We need a plate that joins a robot arm's cast base to its welded pedestal, 150 a year. The pedestal's top is not flat enough for the base.

Datum: the arm's upright axis and the pedestal's top.
- Below: a 15 mm head plate with a 140 mm centre hole and four 18 mm holes for M16 x 35 bolts, at 65 mm each way from the axis. They are driven from underneath.
- Above: a base 266 mm square. Eight M14 x 35 bolts go down through 12.5 mm of it, at (110, 85) and (85, 110) mm in every quadrant. Two 12 mm pins locate it, 120 mm either side of the axis.
- Twelve M10 screws on a 118 mm circle, heads in 18 mm counterbores, are driven into the base from below. Cables pass there too.
- A roof sheet surrounds the plate. Its top is 20.5 mm above the pedestal, and the base must clear it. Its opening can be up to 300 mm square.

The arm tilts the joint with 2,850 N m and twists it with 1,225 N m.

Thickness comes first. The roof asks for more than 20.5 mm, and both sets of bolts end inside the plate: the M16 enter 20 mm and the M14 22.5 mm. At 24.5 mm neither comes out on the far side, where it would lift the base or foul the head plate. That size is 25 mm S235 plate with 0.5 mm left for grinding, which gives the base the flat seat that the pedestal lacks.

The plate is 290 mm square, 12 mm larger than the base on each side, with 12 mm corner radii. The laser cuts the outline and a 140 mm centre hole. The M10 counterbores reach 136 mm across, so a key passes straight up to them.

All twelve bolt holes are tapped through, as there is no room for nuts. In tilting about the plate's edge, 210 mm from the far M16 pair, each of those bolts takes 2,850 / 0.21 / 2 = 6.8 kN, which is light for its size. The pin holes are reamed for a press fit.

The model, in build123d:

```python
"""Mounting plate."""

import math
from collections import namedtuple
from build123d import *

UP = (0, 0, 1)
FAR = (0, 1, 0)
FRONT = (-1, 0, 0)
BACK = (1, 0, 0)
DOWEL_FIT = 0.02
MOUNT_SIDE, MOUNT_THICK, MOUNT_CORNER, MOUNT_BOLT_AT, HARNESS_HOLE = 290, 24.5, 12, 65, 140
BASE_BOLTS = [(p * a, q * b) for a, b in ((110, 85), (85, 110)) for p in (1, -1) for q in (1, -1)]
BASE_DOWELS = [(0, 120), (0, -120)]  # a round pin and a diamond pin
PITCH = {3: 0.5, 4: 0.7, 5: 0.8, 6: 1, 8: 1.25, 10: 1.5, 12: 1.75, 14: 2, 16: 2}
DRILL_POINT = 140
CUT = Mode.SUBTRACT


def grid(wide, high, x=0, y=0):
    """The corners of a rectangle, anticlockwise; the ends of a line if one side is 0."""
    return list(dict.fromkeys((x + p * wide / 2, y + q * high / 2) for p, q in ((-1, -1), (1, -1), (1, 1), (-1, 1))))


def facing(out, x=0, y=0, z=0):
    """A work plane that looks along out."""
    return Plane((x, y, z), x_dir=FAR if out in (FRONT, BACK) else BACK, z_dir=out)


def joined(arcs):
    """A face inside arcs (start, middle, end) that straight lines join."""
    edges = []
    for (a, middle, b), following in zip(arcs, arcs[1:] + arcs[:1]):
        if (a - b).length > 1e-6:
            edges.append(Edge.make_three_point_arc(a, middle, b))
        if (b - following[0]).length > 1e-6:
            edges.append(Edge.make_line(b, following[0]))
    face = Face(Wire(edges))
    return face if face.normal_at().Z > 0 else -face


def rounded_corner(before, corner, after, radius):
    u, v = (before - corner).normalized(), (after - corner).normalized()
    if not radius:
        return corner, corner, corner
    half = math.radians(u.get_angle(v)) / 2
    back = radius / math.tan(half)
    return corner + u * back, corner + (u + v).normalized() * (radius / math.sin(half) - radius), corner + v * back


def outline(corners):
    """A sketch through corners (x, y) or (x, y, radius)."""
    points = [Vector(*c[:2]) for c in corners]
    return joined([rounded_corner(points[k - 1], points[k], points[(k + 1) % len(points)], c[2] if len(c) > 2 else 0) for k, c in enumerate(corners)])


def rectangle(wide, high, radius=0, x=0, y=0):
    return outline([(*c, radius) for c in grid(wide, high, x, y)])


def circle(d, x=0, y=0):
    return Face(Wire.make_circle(d / 2, Plane((x, y, 0))))


def prism(sketch, plane, start, end, mode=Mode.ADD, taper=0):
    """Extrudes a sketch between two heights over a work plane."""
    if end < start:
        return extrude(plane.offset(start) * -sketch, start - end, taper=taper, mode=mode)
    return extrude(plane.offset(start) * sketch, end - start, taper=taper, mode=mode)


Holes = namedtuple("Holes", "kind plane spots d depth through pitch head sunk above lead full", defaults=(False, 0, 0, 0, 0, 0, False))


def tapped(plane, spots, m, depth, through=False, pitch=0):
    return Holes("tap", plane, spots, m, depth, through, pitch or PITCH[m])


def reamed(plane, spots, d, depth, through=False, full=False):
    """full is for a blind hole that is reamed down to the drill's cone."""
    return Holes("ream", plane, spots, d, depth, through, full=full)


def drill_size(h):
    return {"tap": round(h.d - h.pitch + 0.01, 1), "ream": round(h.d - 0.2, 1)}.get(h.kind, h.d)


def drill_depth(h):
    """How deep the drill's full diameter goes."""
    return h.depth + (0 if h.through else 3 * h.pitch if h.kind == "tap" else 1.5)


def hole_profile(h):
    mouth = [(h.d, h.above)]
    if h.head:
        mouth = [(h.head, h.above), (h.head, -h.sunk), (h.d, -h.sunk)]
    if h.lead:
        mouth = [(h.d + 2 * h.lead, 0), (h.d, -h.lead)]
    floor = [(0, -h.depth - (h.kind == "sink") * h.d / 2 / math.tan(math.radians(59)))]
    if h.kind in ("tap", "ream") and not h.through:
        pilot, deep = drill_size(h), drill_depth(h)
        floor = [*([(h.d, -deep)] if h.full else [(pilot, -h.depth), (pilot, -deep)]), (0, -deep - pilot / 2 / math.tan(math.radians(DRILL_POINT / 2)))]
    return [(0, h.above), *mouth, *[(h.d, -h.depth)] * (not h.full), *floor]


def machine(features):
    """Cuts each set of holes into the part that is being built."""
    for h in features:
        tool = Solid.revolve(Plane.XZ * outline([(d / 2, z) for d, z in hole_profile(h)]), 360, Axis.Z)
        with Locations(*at(h.plane, h.spots)):
            add(tool, mode=CUT)


def at(plane, spots, height=0):
    return [plane.location * Pos(x, y, height) for x, y in spots]


Panel = namedtuple("Panel", "sketch cutouts flanges taps", defaults=((), (), ()))
Sheet = namedtuple("Sheet", "thickness panel radius", defaults=(0,))


def flange_planes(sheet, plane, flange):
    """The edge's plane, the axis of the bend, and the plane of the flange."""
    a, b = (plane.from_local_coords(p) for p in (flange.a, flange.b))
    edge = Plane(a, x_dir=b - a, z_dir=plane.z_dir)
    high = sheet.thickness + sheet.radius if flange.angle > 0 else -sheet.radius
    beyond = Plane(edge.location * Pos(0, 0, high) * Rot(flange.angle, 0, 0) * Pos(0, 0, -high))
    return edge, Axis(a + plane.z_dir * high, (b - a) * flange.angle), beyond


def fold(sheet, panel, plane):
    face = panel.sketch - [*panel.cutouts, *(circle(m, x, y) for x, y, m in panel.taps)] if panel.cutouts or panel.taps else panel.sketch
    prism(face.face(), plane, 0, sheet.thickness)
    for flange in panel.flanges:
        edge, axis, beyond = flange_planes(sheet, plane, flange)
        long = math.dist(flange.a, flange.b)
        revolve(edge.location * Plane.XZ.location * rectangle(long, sheet.thickness, 0, long / 2, sheet.thickness / 2), axis, abs(flange.angle))
        fold(sheet, flange.panel, beyond)


def folded(sheet):
    with BuildPart() as piece:
        fold(sheet, sheet.panel, Plane.XY)
    return piece.part


MOUNT_BOLTS = grid(2 * MOUNT_BOLT_AT, 2 * MOUNT_BOLT_AT)
MOUNT_FACE = facing(UP, z=MOUNT_THICK)
MOUNT_HOLES = dict(bolts=tapped(MOUNT_FACE, MOUNT_BOLTS, 16, MOUNT_THICK, True), base_bolts=tapped(MOUNT_FACE, BASE_BOLTS, 14, MOUNT_THICK, True),
                   dowels=reamed(MOUNT_FACE, BASE_DOWELS, 12 - DOWEL_FIT, MOUNT_THICK, True))


def mount_outline():
    """The cables pass through the hole, and the base's twelve M10 screws are reached through it"""
    return Panel(rectangle(MOUNT_SIDE, MOUNT_SIDE, MOUNT_CORNER), [circle(HARNESS_HOLE)])


with BuildPart() as plate:
    add(folded(Sheet(MOUNT_THICK, mount_outline())))
    machine(MOUNT_HOLES.values())

result = plate.part
```
